The lowest plate of a robot's vacuum gripper holds the cups and closes the air channels above it.

Overhead is a manifold, 294 × 140 mm, whose foam gasket (1.5 mm, to be squeezed to 1 mm) covers the middle 280 × 114 mm. The gasket lies in a recess 1 mm deep in the manifold's underside, and the rim round it meets the plate. Measured from the centre, the manifold has twelve M5 threads at x ±23.5, ±70.5 and ±117.5, y ±63. The screws come from below and should enter by 8 mm.

Eighteen bellows cups, Ø39, sit at the same six x positions and at y −47, 0 and 47. Their hollow M8 stems have 8 mm of thread and must not stand up into the gasket.

Each cup pulls with about 60 N. The plate hangs at the end of a long arm, so its mass is taken from the payload. Cups wear and are changed by hand. 400 a year.

Both the cups' stems and the screws ask for the same thickness: 8 mm gives each M8 stem a full diameter of thread, ends flush under the gasket, and leaves 8 mm of a 16 mm screw for the manifold. It also keeps the plate flat over the 126 mm between its two rows of screws, so the foam is pressed evenly.

6061 keeps it at about 0.9 kg; steel would weigh 2.5 kg and cost the robot that much payload. The alloy's threads are strong enough for 60 N a cup and for repeated changes by hand.

The outline follows the manifold, 294 × 140 mm with 4 mm corners, so no edge catches on the goods. It is laser-cut. The eighteen M8 holes are drilled and tapped right through, which lets the air in without any other passage, and twelve plain 5.5 mm holes take the screws outside the gasket. There are no pockets or steps, so the plate needs no milling.

The model, in build123d:

```python
"""Cup plate."""

import functools
import math
from typing import NamedTuple
from build123d import *

PITCH = {3: 0.5, 4: 0.7, 5: 0.8, 6: 1, 8: 1.25, 10: 1.5, 12: 1.75, 16: 2, 20: 2.5}
CLEARANCE = {3: 3.4, 4: 4.5, 5: 5.5, 6: 6.6, 8: 9, 10: 11, 12: 13.5, 16: 17.5, 20: 24}
CAP_HEAD = {3: (5.5, 2.5), 4: (7, 3), 5: (8.5, 4), 6: (10, 5), 8: (13, 6), 10: (16, 8), 12: (18, 10), 16: (24, 14)}  # ISO 4762 head, key
LEAD_IN = 0.5


def facing(way, x=0, y=0, z=0):
    """The plane through a point that looks along +X, -Y and so on."""
    normal = [float(way[0] + "1") * (axis == way[1]) for axis in "XYZ"]
    return Plane((x, y, z), x_dir=(0, 1, 0) if way[1] == "X" else (1, 0, 0), z_dir=normal)


def polar(radius, angle, centre=(0, 0)):
    return (centre[0] + radius * math.cos(math.radians(angle)), centre[1] + radius * math.sin(math.radians(angle)))


def circle_of(count, pcd, start=0, spread=(0,), centre=(0, 0)):
    """Points on a pitch circle; with spread, a cluster at each place."""
    return [polar(pcd / 2, start + 360 * k / count + s, centre) for k in range(count) for s in spread]


def corners(width, height, centre=(0, 0)):
    return [(centre[0] + i * width / 2, centre[1] + j * height / 2) for i, j in ((1, 1), (-1, 1), (-1, -1), (1, -1))]


def seen_from(frame, plane):
    return Plane(frame.location.inverse() * plane.location)


class Holes(NamedTuple):
    """Holes that go into a face. kind: "drill" (through), "tap", "tap through", "ream", "seat" (a fit) or "recess".

    mouth: how deep under the face a seat begins, with its lead-in."""
    plane: Plane
    d: float
    depth: float
    kind: str
    points: list = [(0, 0)]
    mouth: float = 0


class Screws(NamedTuple):
    """A screwed joint: the plane is the joint face and looks toward the heads."""
    plane: Plane
    points: list
    d: int
    length: int
    grip: float

    def tapped(self, frame=Plane.XY):
        return Holes(seen_from(frame, self.plane), self.d, math.ceil(self.length - self.grip + 1.5 * PITCH[self.d]), "tap", self.points)

    def clear(self, frame=Plane.XY):
        return Holes(seen_from(frame, self.plane.offset(self.grip)), CLEARANCE[self.d], self.grip, "drill", self.points)

    def sunk(self, depth, frame=Plane.XY):
        return Holes(seen_from(frame, self.plane.offset(self.grip + depth)), CAP_HEAD[self.d][0] + 1.5, depth, "recess", self.points)

    def heads(self, link, under=0):
        return [link * self.plane.location * Pos(x, y, self.grip - under) for x, y in self.points]

    def on(self, link):
        return [head * make_cap_screw(self.d, self.length) for head in self.heads(link)]

    def port(self, d, depth, frame=Plane.XY):
        """A plug's thread, and the drilled way behind it."""
        return [self.tapped(frame), Holes(seen_from(frame, self.plane), d, depth, "drill", self.points)]


class Bearing(NamedTuple):
    bore: float
    outside: float
    width: float

    @property
    def grip(self):
        """The interference of a pressed ring: k5 on the shaft, K7 to J7 in the housing."""
        return TIGHT if self.bore >= 60 else TIGHT / 2

    @property
    def seat(self):
        return self.outside - self.grip

    @property
    def journal(self):
        return self.bore + self.grip


TIGHT = 0.02
STEM_LENGTH = 85
SPACER = Bearing(12, 114, 8)
MANIFOLD, MANIFOLD_TOP = (294, 140, 16), -STEM_LENGTH - SPACER.width
CUP_PLATE_T = 8
CUP_PITCH = 47
CUP_COLUMNS = 6
AIR_THREAD = 8
CUP_ROWS = 3
CUP_X = [(k - (CUP_COLUMNS - 1) / 2) * CUP_PITCH for k in range(CUP_COLUMNS)]
CUPS = [(x, (k - (CUP_ROWS - 1) / 2) * CUP_PITCH) for x in CUP_X for k in range(CUP_ROWS)]
CUP_PLATE_SCREWS = Screws(facing("-Z", z=MANIFOLD_TOP - MANIFOLD[2]), [(x, y) for x in CUP_X for y in (-63, 63)], 5, 16, CUP_PLATE_T)
CUP_PLATE_HOLES = [Holes(facing("+Z", z=CUP_PLATE_T), AIR_THREAD, CUP_PLATE_T, "tap through", CUPS),
                   Holes(facing("+Z", z=CUP_PLATE_T), CLEARANCE[CUP_PLATE_SCREWS.d], CUP_PLATE_T, "drill", CUP_PLATE_SCREWS.points)]


def drilled_depth(holes):
    """How deep the full diameter of the drill goes ahead of a tap or reamer."""
    return holes.depth + {"tap": 2 * PITCH.get(holes.d, 0), "ream": 1}.get(holes.kind, 0)


def drill_size(holes):
    if holes.kind.startswith("tap"):
        return round(holes.d - PITCH[holes.d] + 0.01, 1)
    return round(holes.d - 0.2, 1) if holes.kind == "ream" else holes.d


def cut(table):
    """Takes a table of holes out of the part that is being built."""
    small = []
    for holes in table:
        rows = [(holes.d / 2, 0), (holes.d / 2, -holes.depth if holes.kind == "tap" else -drilled_depth(holes))]
        if holes.kind == "tap":
            rows += [(drill_size(holes) / 2, -holes.depth), (drill_size(holes) / 2, -drilled_depth(holes))]
        if holes.kind == "seat" and holes.mouth is not None:
            rows[:1] = [(holes.d / 2 + LEAD_IN, -holes.mouth), (holes.d / 2, -holes.mouth - LEAD_IN)]
        section = Face(Wire.make_polygon([(r, 0, z) for r, z in solid_section(rows)]))
        tools = [holes.plane.location * Pos(x, y) * Solid.revolve(section, 360, Axis.Z) for x, y in holes.points]
        if holes.kind in ("tap", "ream"):
            small += tools
        else:
            add(tools, mode=Mode.SUBTRACT)
    if small:
        add(small, mode=Mode.SUBTRACT)


def solid_section(rows):
    return [(0, rows[0][1]), *rows, (0, rows[-1][1])]


def turned(section, plane=Plane.XY, mode=Mode.ADD):
    """Revolves a closed section of (radius, height) points about the plane's normal."""
    with BuildSketch(Plane(plane.origin, plane.x_dir, -plane.y_dir)) as sketch:
        Polygon(*section, align=None)
    revolve(sketch.sketch, Axis(plane.origin, plane.z_dir), mode=mode)


def prism(plane, outline, start, end, corner=0, taper=0, mode=Mode.ADD):
    """Extrudes an outline with rounded corners between two heights over the plane."""
    with BuildSketch(plane.offset(start)) as sketch:
        Polygon(*outline, align=None)
        if corner:
            fillet(sketch.vertices(), corner)
    extrude(sketch.sketch, abs(end - start), dir=plane.z_dir * math.copysign(1, end - start), taper=taper, mode=mode)


@functools.cache
def make_cap_screw(d, length):
    head, key = CAP_HEAD[d]
    with BuildPart() as part:
        turned(solid_section([(d / 2 - 0.4, -length), (d / 2, 0.4 - length), (d / 2, 0), (head / 2, 0), (head / 2, 0.9 * d), (0.45 * head, d)]))
        prism(Plane.XY, circle_of(6, key / math.cos(math.pi / 6)), 0.45 * d, d, mode=Mode.SUBTRACT)
    return part.part


with BuildPart() as part:
    prism(Plane.XY, corners(*MANIFOLD[:2]), 0, CUP_PLATE_T, 4)
    cut(CUP_PLATE_HOLES)

result = part.part
```
